Please design the carrying handle at the tail of a 14 kg robotic mower. Reckon with 275 N when somebody snatches it up, and with sun and rain. Datum: the ground under the drive axle, x forward.

It stands on four posts whose tops are at height 191, at (-237, ±98) and (-229, ±113), and takes 4.2 mm screws from below. Over the middle 118 mm the chassis ends at x = -205, and a gloved hand has to fit in between. Above height 186 the console overhangs this gap and reaches back to x = -235.5, so the fingers come up from below. Stay within y = ±135, because the hood moves beside it.

A lifting bar hangs below the grip on two 4.2 mm screws at (-251, ±57), with its seats at height 177, and rises 2 mm when a hand pulls. It works a microswitch of 13.3 x 5.3 x 7 mm on the centre line, whose top sits at height 203. A separate cover, which stands 2.5 mm proud of the handle, is slipped over the middle and pinned at (-254, ±43) by 4 mm pegs. We build 20,000 mowers a year.

A bow curved to the rear gives the hand its room: its front face stays 38 mm behind the chassis at the middle, and the cover leaves 35.5 mm of that to the fingers. This room lies under the console; higher up only about 7 mm remain between console and cover, so nobody can reach in from above. It is moulded in PA6-GF30 as a channel open below, 30 mm wide and 29 mm high with 3 mm walls. The open side takes the switch and the bosses, and lets the core draw straight out.

Between the inner posts the span is 196 mm, so 275 N bends the middle with at most 275 x 196/4 = 13.5 N m. On a section modulus of about 1,000 mm³ that is 13 MPa. Cross ribs at 7, 14 and 21 degrees each side keep the channel's legs from spreading.

The pull acts behind the posts and tries to tip the bow, so two screws share the load at each end. The switch is pressed into a pocket under the roof, where rain can't fall on it. The top edges are rounded by 12 mm for the palm.

The model, in build123d:

```python
"""Handle."""

import math
from build123d import *

WALL = 3
RIB = 1.8
SIDES = (1, -1)  # left, right
BOSS = 8.4
PILOT = 3.3
PRESS = 0.09
HANDLE_X = -22
HANDLE_R = 236
HANDLE_TOP = 207
HANDLE_FOOT = 178
HANDLE_HALF = 15
HANDLE_SWEEP = 31.5
HANDLE_SCREWS, HANDLE_SEAT = (24.5, 28.5), 191  # degrees along the bow, and the top of the four posts
TRIGGER_GUIDE = 14
TRIGGER_SEAT = 177
MICROSWITCH = (5.3, 13.3, 7)
MICROSWITCH_TOP = 203


def outline(points, z=0, inset=0):
    """A closed wire through corners (x, y, radius), drawn in by inset."""
    corners = [Vector(p[0], p[1], z) for p in points]
    hand = math.copysign(1, sum(a.X * b.Y - b.X * a.Y for a, b in zip(corners, corners[1:] + corners[:1])))
    bends = []
    for k, corner in enumerate(corners):
        u, v = (corner - corners[k - 1]).normalized(), (corners[(k + 1) % len(corners)] - corner).normalized()
        turn = math.atan2(u.cross(v).Z, u.dot(v))
        inward = Vector(-u.Y - v.Y, u.X + v.X).normalized() * hand
        corner += inward * (inset / math.cos(turn / 2))
        if len(points[k]) < 3 or not points[k][2]:
            bends.append((corner,))
            continue
        convex = math.copysign(1, turn * hand)
        radius = max(points[k][2] - inset * convex, 0.5)
        reach = radius * math.tan(abs(turn) / 2)
        bends.append((corner - u * reach, corner + inward * (convex * radius * (1 / math.cos(turn / 2) - 1)), corner + v * reach))
    edges = []
    for bend, after in zip(bends, bends[1:] + bends[:1]):
        if len(bend) > 1:
            edges.append(Edge.make_three_point_arc(*bend))
        edges.append(Edge.make_line(bend[-1], after[0]))
    return Wire(edges)


def slope(degrees):
    return math.tan(math.radians(degrees))


def prism(points, z0, z1, draft=1, inset=0):
    """The outline at z0, narrowing by the draft toward z1."""
    if not draft:
        return Solid.extrude(Face(outline(points, z0, inset)), (0, 0, z1 - z0))
    foot, top = outline(points, z0, inset), outline(points, z1, inset + abs(z1 - z0) * slope(draft))
    sides = [Face(Wire.make_polygon([a @ 0, a @ 1, b @ 1, b @ 0])) if a.geom_type == GeomType.LINE else Face.make_surface_from_curves(a, b) for a, b in zip(foot.edges(), top.edges())]
    return Solid(Shell([Face(foot), *sides, Face(top)]))


def oblong(x, y, length, width, radius=0):
    return [(x + i * length / 2, y + j * width / 2, radius) for i, j in ((1, 1), (-1, 1), (-1, -1), (1, -1))]


def peg(x, y, z0, z1, d, draft=1):
    """A round boss or hole of diameter d at z0, narrowing by the draft toward z1."""
    foot, height = Plane((x, y, z0), z_dir=(0, 0, z1 - z0)), abs(z1 - z0)
    return Solid.make_cone(d / 2, d / 2 - height * slope(draft), height, foot) if draft else Solid.make_cylinder(d / 2, height, foot)


def boss(x, y, tip, root, d=BOSS):
    """A screw boss of diameter d at its tip."""
    return peg(x, y, tip, root, d, -0.5)


def hole(x, y, z0, z1, d):
    return peg(x, y, z0, z1, d, 0)


def rib(a, b, z0, z1, thick=RIB, draft=0.5):
    """A straight rib from a to b, thick at its root z0."""
    a, b = Vector(*a), Vector(*b)
    across = Vector(a.Y - b.Y, b.X - a.X).normalized() * (thick / 2)
    return prism([tuple(p)[:2] for p in (a + across, a - across, b - across, b + across)], z0, z1, draft)


def polar(radius, degrees, x=0, y=0):
    return x + radius * math.cos(math.radians(degrees)), y + radius * math.sin(math.radians(degrees))


def both(points):
    return [(x, side * y, *rest) for x, y, *rest in points for side in SIDES]


HANDLE_BOLTS = both([polar(HANDLE_R, 180 - angle, HANDLE_X) for angle in HANDLE_SCREWS])


def bow(section, sweep):
    """A section (radius, z, corner radius) swept along the handle's arc."""
    return Location((HANDLE_X, 0, 0), (0, 0, 180 - sweep)) * Solid.revolve(Face(Plane.XZ * outline(section)), 2 * sweep, Axis.Z)


def bar(half, top, foot):
    lean = (top - foot) * slope(2)
    return [(HANDLE_R - half, foot), (HANDLE_R + half, foot), (HANDLE_R + half - lean, top, half - 3), (HANDLE_R - half + lean, top, half - 3)]


def bow_ends(sweep, foot):
    """The part of the bow that lies within sweep, with draft on its ends."""
    return prism([(HANDLE_X, 0), polar(340, 180 - sweep, HANDLE_X), polar(340, 180 + sweep, HANDLE_X)], foot, HANDLE_TOP + 15, 2)


GRIP_PEGS, GRIP_SEAT = both([polar(HANDLE_R, 180 - 10.5, HANDLE_X)]), HANDLE_TOP - WALL - 1
TRIGGER_BOLTS, HANDLE_MID = both([polar(HANDLE_R, 180 - TRIGGER_GUIDE, HANDLE_X)]), HANDLE_X - HANDLE_R

top, foot = HANDLE_TOP, HANDLE_FOOT
pocket = oblong(HANDLE_MID, 0, *MICROSWITCH[:2])
with BuildPart() as room:
    add(bow(bar(HANDLE_HALF - WALL, top - WALL, foot - 1), HANDLE_SWEEP + 3) & bow_ends(HANDLE_SWEEP - 0.7, foot - 1))
    add([rib(polar(HANDLE_R - 16, 180 + side * angle, HANDLE_X), polar(HANDLE_R + 16, 180 + side * angle, HANDLE_X), top, foot + 6, 2.2) for angle in (7, 14, 21) for side in SIDES], mode=Mode.SUBTRACT)
with BuildPart() as handle:
    add(bow(bar(HANDLE_HALF, top, foot), HANDLE_SWEEP + 3) & bow_ends(HANDLE_SWEEP, foot))
    add(room.part, mode=Mode.SUBTRACT)
    add([boss(x, y, HANDLE_SEAT, top - 2, BOSS - 0.6) for x, y in HANDLE_BOLTS] + [hole(x, y, GRIP_SEAT, top - 2, 12) for x, y in GRIP_PEGS])
    add([boss(x, y, TRIGGER_SEAT, top - 2, BOSS - 0.8) for x, y in TRIGGER_BOLTS] + [prism(pocket, top - 2, MICROSWITCH_TOP - 4, 1, -RIB)])
    add([peg(x, y, HANDLE_SEAT, top - WALL, PILOT + 0.1, 0.5) for x, y in HANDLE_BOLTS] + [hole(x, y, top, GRIP_SEAT, 4.2) for x, y in GRIP_PEGS], mode=Mode.SUBTRACT)
    add([peg(x, y, TRIGGER_SEAT, top - WALL, PILOT + 0.1, 0.5) for x, y in TRIGGER_BOLTS] + [prism(pocket, MICROSWITCH_TOP, MICROSWITCH_TOP - 4, 0, PRESS / 2)], mode=Mode.SUBTRACT)

result = handle.part
```
